A battery pack of up to 83 kg hangs from a bracket near its top. Without support lower down, its bottom would swing in to the wall. Two spacers at the bottom keep it plumb.

- The pack's rear face must stay 40 mm from the wall.
- Each spacer is held by two M6 flange bolts that also hold the cells inside. They are 80 mm apart, level, 15 above the pack's lower edge, and have flanges 14.2 across. A socket must reach them.
- A self-adhesive rubber foot, 20 across and 3 thick, goes between spacer and wall.
- The pack's middle lies 60 in front of its hook and the spacers are 600 below it. So they share 83 x 9.81 x 60 / 600 = 81 N, or 41 N each. The mounting is proofed at four times the weight, which makes 163 N each.
- Nothing may hang below the pack.

We build 2,000 packs a year, so 4,000 spacers.

With the foot taking 3 of the 40 mm, the spacer has to be 37 high. The two bolts are there anyway, so a hat-shaped strip that stands on both of them needs no fixings of its own. It is cut by laser from 2 mm S235 and folded with four bends.

The crown is 48 wide, which gives the foot a flat seat and keeps the uprights 8.9 mm from the bolt flanges, so that a socket fits. The brims carry 6.6 mm holes at the 80 mm pitch.

The strip is 24 wide. It reaches 12 mm below the bolts and so ends 3 mm above the pack's lower edge. At the proof load the crown bends like a beam 46 mm long: 163 x 46 / 4 over 24 x 2² / 6 = 16 mm³ is about 117 MPa, half the yield of S235.

CAD program (CadQuery, mm):

```python
"""Wall spacer. Keeps the bottom of the box plumb."""

import cadquery as cq

MEDIUM = 2
CLEAR = {2.5: 2.7, 3: 3.4, 4: 4.5, 5: 5.5, 6: 6.6, 8: 9}  # clearance hole for each thread
DEPTH = 138
WALL_Y = 178
REAR_PITCH = 80
SPACER_W = 24
SPACER_CROWN = 48
FOOT_H = 3


def hat(width, crown, height, t):
    """The section of a hat that stands on its brims; crown and height are outside."""
    x, y = crown / 2 - t, height - t
    near = [(-width / 2, 0), (-x, 0), (-x, y), (x, y), (x, 0), (width / 2, 0)]
    far = [
        (width / 2, t),
        (crown / 2, t),
        (crown / 2, height),
        (-crown / 2, height),
        (-crown / 2, t),
        (-width / 2, t),
    ]
    return near + far


spacer = (
    cq.Workplane("XZ")
    .polyline(hat(REAR_PITCH + SPACER_W, SPACER_CROWN, WALL_Y - DEPTH - FOOT_H, MEDIUM))
    .close()
    .extrude(SPACER_W / 2, both=True)
)

# inside of the bends, then outside
spacer = spacer.edges("|Y exc (<X or >X or <Z or >Z)").fillet(MEDIUM)
spacer = spacer.edges("(|Y and (<Z or >Z)) exc (<X or >X)").fillet(2 * MEDIUM)

spacer = (
    spacer.copyWorkplane(cq.Workplane("XY", origin=(0, 0, MEDIUM)))
    .rarray(REAR_PITCH, 1, 2, 1)
    .hole(CLEAR[6])
)

result = spacer
```
